A polyethylene waste tank is sucked inward with 20 kPa. Two of this part, turned to face each other and joined on the centreline, prop it at one station. The prop must hold about 860 N from floor to roof at each pair of plugs, and as much between the side walls.

At that station floor and roof are 336 mm apart at the prop's front face; toward the rear the roof climbs 5° more steeply than the floor. Heights z count from the ground, and the tank's floor lies at z 653 here. The side walls stand 274 mm from the centreline at z 785 and 268 mm at z 900. Below z 771 a recess brings one of them in to 185 mm. Polyethylene plugs of 12 mm come in from outside through floor and roof, 167 mm from the centreline, and reach 15 mm into the part. Everything enters through a manhole of 300 x 290 mm. Afterwards a hand, a spray jet and sludge must still get past. The tank sees alkaline dirty water all day. We need 600 a year.

The plugs are to be welded, so the part must be the same polyethylene. It is routed from 25 mm plate, which needs no tool.

A closed wall would trap sludge, so this is half an open frame: one post from floor to roof and one cross bar to the side wall. At 273 mm wide it passes the 300 mm manhole edge-on.

The post is 30 x 25 mm. With a modulus of 800 MPa it buckles at π² x 800 x 39,000 / 336² = 2.7 kN, three times the load; long-term creep is to be tested. The cross bar is also 30 mm deep. It ends in a foot that spreads its load over the wall from z 785 to 900. The foot stands 1 mm off, so the frame goes in easily and suction closes the gap.

Blind 12 mm holes in the post's ends take the plugs, and 12 mm radii ease the inner corners.

The model, in CadQuery:

```python
"""Front baffle. x runs out from the tank's centreline, y up the post from the tank's floor (the brief's z 653), z through the plate from its middle."""

import math
import cadquery as cq

HOOD_AT, HOOD_RISE = (447, 980), 11
TANK_WALL = 7
TANK_HALF, TANK_KNEE, TANK_LEAN = 299, 440, 3  # upright below the knee, leaning in above it
SEAM_AT, SEAM_RISE = (310, 618), 6
PROP_Y, PROP_THICK, PROP_WIDE, PROP_X = (590, 800), 25, 30, 167  # where they stand on the floor
PROP_BAR, PROP_FOOT, PROP_PLUG = 800, (785, 900), (12, 15)  # heights of the cross bar and of its foot on the wall; a plug's size and depth in the post


def sin(a):
    return math.sin(math.radians(a))


def cos(a):
    return math.cos(math.radians(a))


def tan(a):
    return math.tan(math.radians(a))


def rising(at, rise, y):
    return at[1] + (y - at[0]) * tan(rise)


def tilted(y, z, rise):
    """A plane through the line across the robot at y, z, which climbs rearward."""
    return cq.Plane(origin=(0, y, z), xDir=(1, 0, 0), normal=(0, -sin(rise), cos(rise)))


def tank_side(z):
    return TANK_HALF - max(z - TANK_KNEE, 0) * tan(TANK_LEAN)


HOOD_FRAME = tilted(*HOOD_AT, HOOD_RISE)
SEAM_PLANE = tilted(*SEAM_AT, SEAM_RISE)
TANK_TOP = HOOD_FRAME.origin - HOOD_FRAME.zDir * 3


def prop_origin(y, forward=PROP_THICK / 2):
    """The foot of a frame's middle plane, which stands square on the waste tank's floor."""
    floor = cq.Vector(0, y, rising(SEAM_AT, SEAM_RISE, y)) + SEAM_PLANE.zDir * TANK_WALL
    return floor - SEAM_PLANE.yDir * forward


def prop_high(y):
    """From the floor to the roof, at a frame's front face."""
    room = (TANK_TOP - prop_origin(y, PROP_THICK)).dot(HOOD_FRAME.zDir)
    return (room - TANK_WALL) / cos(HOOD_RISE - SEAM_RISE)


y = PROP_Y[0]

origin, high, (d, deep) = prop_origin(y), prop_high(y), PROP_PLUG
bar, *foot = ((z - origin.z) / cos(SEAM_RISE) for z in (PROP_BAR, *PROP_FOOT))
low, top = (tank_side(z) - TANK_WALL / cos(TANK_LEAN) - 1 for z in PROP_FOOT)
inner, outer, upper = PROP_X - PROP_WIDE / 2, PROP_X + PROP_WIDE / 2, bar + PROP_WIDE
edge = [(0, bar), (inner, bar), (inner, 0), (outer, 0), (outer, bar), (low - 35, bar), (low - 20, foot[0]), (low, foot[0]), (top, foot[1]), (top - 15, foot[1])]
edge += [(top - 35, upper), (outer, upper), (outer, high), (inner, high), (inner, upper), (0, upper)]

frame = cq.Workplane("XY").polyline(edge).close().extrude(PROP_THICK / 2, both=True)

# corners along the cross bar, then the bends into the foot, then the foot's tips
frame = (
    frame.edges("|Z")
    .filter(lambda e: e.Center().x > 1 and bar - 1 < e.Center().y < upper + 1)
    .fillet(12)
)
frame = frame.edges("|Z").filter(lambda e: low - 22 < e.Center().x < low - 18).fillet(6)
frame = frame.edges("|Z").filter(lambda e: e.Center().x > low - 10).fillet(3)

# drilled plug holes in both ends of the post
plug = (
    cq.Workplane("XY", origin=(PROP_X, 0, 0))
    .polyline([(0, -1), (d / 2, -1), (d / 2, deep + 1), (0, deep + 1 + 0.3 * d)])
    .close()
    .revolve(360, (0, 0, 0), (0, 1, 0))
)
frame = frame.cut(plug).cut(plug.mirror("XZ", (0, high / 2, 0)))

result = frame
```
